Two circuit boards in a rectifier meet at a right angle, and mains has to cross from one to the other. Line and neutral each need one of these conductors.

Take the corner where the main board's top face meets the plane of the upright board's inner face.
- Main board hole: 6.4 mm out from the corner.
- Upright board hole: 9 mm up from the corner.
- Both holes are 2.3 mm in diameter, through boards 1.6 mm thick, and are soldered on the far side.
- The second conductor runs parallel at 8.5 mm; keep at least 6 mm of air between them.
- Up to 9 A at 240 V, continuous, in air at about 60 °C.
- It must stand by itself during soldering.
- 40,000 a year.

Nine amperes over about 20 mm needs little copper, so stiffness and the holes set the size. Round copper wire of 2 mm has 3.14 mm² and runs at 9 / 3.14 = 2.9 A/mm². It enters the 2.3 mm holes with 0.15 mm all round for solder, and leaves 6.5 mm of air to its neighbour.

One right-angle bend joins the holes. Its radius is 4 mm on the centre line, so the inside is 3 mm, one and a half diameters, and there are 2.4 mm of straight wire before the upright board and 5 mm above the main board.

Both ends run 1.4 mm past the far face of their board, enough for a fillet. Wire is cut and bent without a blanking tool, then tinned so that it solders well.

The model, in OpenSCAD:

```openscad
// Mains link. X runs out from the upright board and Y up from the main board; the brief's corner is at x = 17.6, y = 0.

$fn = 96;

PLUG_BACK = 16;
PCB = 1.6;
LEAD = 3;
LINK_Y = 24;
LINK_RISE = 9;
WIRE = 2;
WIRE_R = 4;
LINK_LINE = [[PLUG_BACK + PCB - LEAD, LINK_RISE], [LINK_Y, LINK_RISE], [LINK_Y, -LEAD]];

eps = 0.01;

module link() {
    bend = LINK_LINE[1] - [WIRE_R, WIRE_R];

    // leg along X, run slightly into the bend
    translate(LINK_LINE[0])
        rotate([0, 90, 0])
            cylinder(d = WIRE, h = bend[0] - LINK_LINE[0][0] + eps);

    translate(bend)
        rotate_extrude(angle = 90)
            translate([WIRE_R, 0])
                circle(d = WIRE);

    // leg along Y, run slightly into the bend
    translate(LINK_LINE[2])
        rotate([-90, 0, 0])
            cylinder(d = WIRE, h = bend[1] - LINK_LINE[2][1] + eps);
}

link();
```
